Pairs of this part hold the lower pivot of an oil damper on the front floor tube of a home stepper. The tube is 50.8 mm in diameter and the pivot's axis lies 41 mm from the tube's axis; an M8 x 40 bolt with a 9.2 mm high lock nut clamps a 22.6 mm long steel sleeve between the two cheeks, which must give slightly to close on it. The damper pushes toward the tube with up to 3,700 N per pair, along a line that swings from 4 to 45 degrees off the line between the two axes. The yearly need is 400,000.

Half the damper's push, 1,850 N, reaches each cheek. At 45 degrees its sideways part is 1,310 N, which bends the cheek in its own plane, so the foot is made wide and the eye small.

The eye has a radius of 9.5 mm round an 8.3 mm hole. From there the sides spread to a foot about 25 mm wide, cut to the tube's radius so that it sits close for welding. At the foot's corners, 19 mm from the pivot, bending gives about 92 MPa and compression another 21, against 235 for mild steel S235.

A thickness of 2.5 mm is enough for that, lets the bolt draw the cheeks shut on the sleeve, and leaves thread beyond the nut. The part is flat, so one stroke of a compound die makes outline and hole together. It is tumbled, welded on and powder coated with the frame.

The model, in CadQuery:

```python
"""Lug."""

import cadquery as cq

TUBE_D = 50.8
LUG_T = 2.5
LUG_R = 9.5
LUG_ROOT = 26
LUG_PIN = 41
PIN_HOLE = 8.3

lug = (
    cq.Workplane("XY")
    .polyline([
        (0, -LUG_R),
        (0, LUG_R),
        (-LUG_PIN / 2, LUG_ROOT / 2),
        (-LUG_PIN / 2, -LUG_ROOT / 2),
    ])
    .close()
    .extrude(LUG_T)
    .union(cq.Workplane("XY").circle(LUG_R).extrude(LUG_T))
    .cut(cq.Workplane("XY").circle(PIN_HOLE / 2).extrude(LUG_T))
    .cut(cq.Workplane("XY").center(-LUG_PIN, 0).circle(TUBE_D / 2).extrude(LUG_T))
)

result = lug
```
